Between a drone arm's folding joint and its motor mount runs a straight tube, horizontal in flight. Measured from its inner end: the joint's spigot, 27.8 mm across, enters 30 mm and is to be glued and pinned from below with a 3 mm dowel at 15 mm. The mount's stop is at 218 mm; its 30.1 mm bore grips the last 34 mm, and a 3.2 mm blind rivet comes through from above at 198 mm. A liner fills the last 80 mm inside. The rotor's axis lies 37 mm beyond the outer end and pulls up with 60 N at worst. Rain gets in and must get out again. The yearly need is 1,200.

Spigot and mount leave room for a 1 mm wall, so I first check that it is enough. The worst place is the spigot's end, 225 mm from the rotor: 60 × 0.225 = 13.5 N·m. A 30 × 28 mm tube has a section modulus of 639 mm³, which gives 21 MPa, light work for roll-wrapped laminate tube. It is sawn to 218 mm and drilled in a jig, with no tooling beyond that. The 28 mm bore leaves 0.1 mm of glue all round the spigot.

The dowel's hole is 3.2 mm, in the lower wall. The rivet's is 3.3 mm, in the upper wall. The drain is mine to place: 3 mm, underneath, at 126 mm, which is 12 mm short of the liner so that glue can't close it. The lower wall is in tension there, but the moment has dropped to 7.7 N·m, or 12 MPa before the hole's own concentration.

The model, in CadQuery:

```python
"""Outer arm tube, along z from its inner end at z = 0; +x is up in flight."""

import cadquery as cq

HINGE_R = 228  # hub centre to the hinge's end faces
ARM_D = 30
TUBE_WALL = 1
TIP_R = 463  # the outer tube's end, from the hub's centre
DOUBLER_L, CROSS_HOLE_AT, CROSS_HOLE = 80, 20, 3.3
DRAIN_D, DRAIN_AT = 3, 12  # under each arm tube, beyond its doubler
THREAD_TO = 17
DOWEL_AT = 15
DOWEL_HOLE = 3.2
OUTER_TUBE_L = TIP_R - HINGE_R - THREAD_TO
OUTER_TUBE = (ARM_D, OUTER_TUBE_L, [(DOWEL_AT, -1, DOWEL_HOLE), (OUTER_TUBE_L - DOUBLER_L - DRAIN_AT, -1, DRAIN_D), (OUTER_TUBE_L - CROSS_HOLE_AT, 1, CROSS_HOLE)])


def tube(d, length, holes):
    """A tube along z from 0, with its cross holes."""
    piece = cq.Workplane("XY").circle(d / 2).circle(d / 2 - TUBE_WALL).extrude(length)
    for at, side, hole_d in holes:
        piece = piece.cut(cq.Workplane("YZ").center(0, at).circle(hole_d / 2).extrude(side * d))
    return piece


result = tube(*OUTER_TUBE)
```
